- Needed: 9,000 a year, three to each hand-held gear puller.
- Function: a jaw that hooks behind a gear or bearing and draws it along the shaft.
- Datum: the pivot bolt, with a 12.8 mm shoulder, between two straps 16 mm apart. The hook's face must be able to sit about 153, 238 or 323 mm below the bolt, by moving the bolt.
- Fulcrum: a rounded steel arm 15 mm wide presses on the inner edge, 72 to 87 mm above the bolt as the jaw leans, with up to 12 kN.
- Hook load: 16.7 kN along the jaw, and 0.73 kN sideways on the smallest work, where the arm presses 77 mm above the bolt with 11 kN.
- The jaw leans from 3° inwards to 22° outwards at the hook end.
- Only 25 mm is clear behind the work.
- Aim for 1.8 kg or less.
- Damp vans, oily hands.

A wide hook on a thin shank, 9,000 times a year, calls for a drop forging. It is 42CrMo4, hardened, zinc plated and baked. It lies flat in the die, parted at mid thickness, with 5° of draft.

The shank is 31 x 15 mm, with three 13 mm holes at 85 mm pitch for the three settings. On the smallest work the fulcrum bends the holed section by 11 kN x 77 mm = 850 N m, or 380 MPa. The direct pull adds 60, and the sideways load at the longest setting 350. The sum, about 790 MPa, compares with a yield of about 1,300.

Above the top hole 97 mm of tail remains, enough for the fulcrum. Trimming leaves a flat 5 mm band there for the arm to bear on.

The shank flares to a hook 24 mm wide that takes about 18 mm behind the work. A hollow of 120 mm radius in the neck clears the rim. The hook's face is milled with a 4 mm throat radius and rises 9°, so the toe bites on small work.

The part in CadQuery (millimetres):

```python
"""Leg: the puller's jaw, lying flat. Origin in the middle hole at mid thickness, +x away from the shaft, +y up toward the tail."""

import cadquery as cq
from math import sqrt

DRAFT, EDGE_R = 5, 2.5  # of the forging: draft in degrees, radius of its edges
BREAK = 0.5  # chamfer of machined edges
PIVOT_HOLE = 13
LEG_L, LEG_W, LEG_T = 437, 31, 15
TAIL, TAIL_R = 182, 8
TRIM_W = 5  # the flat band that trimming leaves round the edge; it bears on the arm's tip
HOLE_PITCH = 85
BACK_R = 215  # sweep of the back into the hook
NECK_R, NECK_X, NECK_Y = 120, -8.5, -188  # the neck's hollow and its deepest point
SHOULDER_R, HEEL_R, TOE_R = 30, 5, 4
HOOK_R, HOOK_X, HOOK_W = 17, -17, 24
HOOK_Y = TAIL - LEG_L + HOOK_R
FLARE_FROM, FLARE_TO, FLARE_R = -190, -220, 60
HOOK_STOCK = 3  # the forged shelf above HOOK_Y; milling the hook's face out of it leaves the heel
THROAT_R, THROAT_X, THROAT_Y, RAKE = 4, -23, HOOK_Y + 3, 9


def corner(point):
    return cq.selectors.NearestToPointSelector(point.toTuple())


def rim(part, crown):
    """The edges between the faces that crown picks and all the others."""
    faces = part.faces().vals()
    flanks = [e for f in faces if not crown(f.normalAt()) for e in f.Edges()]
    return [
        e
        for f in faces
        if crown(f.normalAt())
        for e in f.Edges()
        if any(e.isSame(other) for other in flanks)
    ]


def leg_forging():
    half, shelf = LEG_W / 2, HOOK_Y + HOOK_STOCK
    hook = cq.Vector(HOOK_X, HOOK_Y)
    back = cq.Vector(half - BACK_R, HOOK_Y + sqrt((BACK_R - HOOK_R) ** 2 - (HOOK_X - half + BACK_R) ** 2))
    blend = hook + (hook - back).normalized() * HOOK_R
    toe = cq.Vector(HOOK_X - sqrt(HOOK_R**2 - HOOK_STOCK**2), shelf)
    heel = cq.Vector(NECK_X - NECK_R + sqrt(NECK_R**2 - (shelf - NECK_Y) ** 2), shelf)
    shoulder = cq.Vector(-half, NECK_Y + sqrt(NECK_R**2 - (NECK_R - NECK_X - half) ** 2))
    wire = (
        cq.Workplane("XY")
        .moveTo(half, back.y)
        .lineTo(half, TAIL)
        .lineTo(-half, TAIL)
        .lineTo(shoulder.x, shoulder.y)
        .radiusArc(heel, NECK_R)
        .lineTo(toe.x, toe.y)
        .threePointArc(hook - cq.Vector(0, HOOK_R), blend)
        .radiusArc((half, back.y), -BACK_R)
        .close()
        .val()
    )
    outline = (
        cq.Sketch()
        .face(wire)
        .vertices(">Y").fillet(TAIL_R).reset()
        .vertices(corner(shoulder)).fillet(SHOULDER_R).reset()
        .vertices(corner(heel)).fillet(HEEL_R).reset()
        .vertices(corner(toe)).fillet(TOE_R).reset()
    )
    # The bar flares to the width of the hook
    side = (
        cq.Sketch()
        .polygon([
            (-LEG_L, 0),
            (LEG_L, 0),
            (LEG_L, LEG_T / 2),
            (FLARE_FROM, LEG_T / 2),
            (FLARE_TO, HOOK_W / 2),
            (-LEG_L, HOOK_W / 2),
            (-LEG_L, 0),
        ])
        .vertices(cq.selectors.BoxSelector((FLARE_TO - 1, 0, -1), (FLARE_FROM + 1, HOOK_W, 1)))
        .fillet(FLARE_R)
        .reset()
    )
    flare = cq.Workplane("YZ", origin=(-2 * LEG_W, 0, 0)).placeSketch(side).extrude(4 * LEG_W)
    leg = (
        cq.Workplane("XY")
        .placeSketch(outline)
        .extrude(TRIM_W / 2)
        .faces(">Z")
        .wires()
        .toPending()
        .extrude(HOOK_W / 2, taper=DRAFT)
        .intersect(flare)
    )
    leg = leg.newObject(rim(leg, lambda normal: normal.z > 0.9)).fillet(EDGE_R)
    return leg.mirror("XY", union=True)


# centre of the throat, -x along the hook's face
THROAT = cq.Workplane("XY", origin=(THROAT_X, THROAT_Y, 0)).transformed(rotate=(0, 0, -RAKE))

# The hook's face rises toward the toe: the toe bites on small work, and the face still holds with the leg swung out
leg = leg_forging().cut(
    THROAT.center(-HOOK_R / 2, 0)
    .slot2D(HOOK_R + 2 * THROAT_R, 2 * THROAT_R)
    .extrude(HOOK_W, both=True)
)

# Three holes give three reaches
for side in (1, -1):
    face = cq.Plane(origin=(0, 0, side * LEG_T / 2), xDir=(1, 0, 0), normal=(0, 0, side))
    leg = (
        leg.copyWorkplane(cq.Workplane(face))
        .rarray(1, HOLE_PITCH, 1, 3)
        .cskHole(PIVOT_HOLE, PIVOT_HOLE + 2 * BREAK, 90)
    )

result = leg
```
